Wire bundles crossing the cabin of a drone must be tied down so that vibration doesn't chafe them. This bar spans the cabin between two beams whose inner faces are 196 mm apart. Each face has two 5 mm holes, 12 mm apart on a level line, through a 1.5 mm wall, and the second beam is fitted after the bar. From the middle, cables cross at 0 (6.7 mm diameter), ±27 (5.6 mm), ±44 (thin coaxial leads) and ±72 (two 6 mm wires side by side and a 3.9 mm cable). A crossbeam stands 28 mm from the bar's centre line. Allow a 10 N pull on the bundles. The air is damp. Two per drone, 10,000 a year.

A flat strip is enough for a 10 N pull, and 10,000 a year suit a blanking die. I use 2 mm 5052-H32, which resists damp, then tumble it so that no edge cuts a wire, and anodise it.

The strip is 195.8 x 22 mm, so it slips between the beams with 0.2 mm to spare. Two tongues at each end, 6 mm long and 4.4 mm wide, enter the 5 mm holes. Their diagonal is 4.8 mm, so they fit. Once the second beam is on, the bar can't leave, and no screws are needed.

Each of the seven crossings has a pair of 3 x 6 mm slots for a cable tie. The pairs are 7 to 14 mm apart, to suit the bundles. At a slot 16 mm of width is left. With 10 N at mid-span the bending is 490 N mm, or 46 MPa, well below yield.

The model, in FreeCAD:

```python
"""Lacing bar."""

import FreeCAD as App
import Part
from FreeCAD import Vector

SIDE_X = 113
SIDE_W = 30
ARM_WAY = (72, 17)
LACING_T = 2
LACING_TONGUES = 12
SIDES = (-1, 1)


def rect(w, h, r, *at):
    box = Part.makeBox(w, h, LACING_T, Vector(-w / 2, -h / 2, 0))
    upright = [e for e in box.Edges if e.BoundBox.ZLength > LACING_T / 2]
    plate = box.makeFillet(r, upright)
    return [plate.translated(Vector(x, y, 0)) for x, y in (at or [(0, 0)])]


LINK_TIE_X, COAX_TIE_X = 27, 44


def lacing_blank():
    """Its tongues are trapped in the side beams; each tie has two slots."""
    span, ties = 2 * SIDE_X - SIDE_W - 0.2, [(0, 9), *[(s * x, apart) for s in SIDES for x, apart in ((LINK_TIE_X, 8), (COAX_TIE_X, 7), (ARM_WAY[0], 14))]]
    bar = rect(span, 22, 2)[0]
    tongues = rect(span + 12, 4.4, 1, *[(0, s * LACING_TONGUES / 2) for s in SIDES])
    slots = rect(3, 6, 1.2, *[(x + s * apart / 2, 0) for x, apart in ties for s in SIDES])
    return bar.multiFuse(tongues).removeSplitter().cut(slots)


result = lacing_blank()
Part.show(result)
```
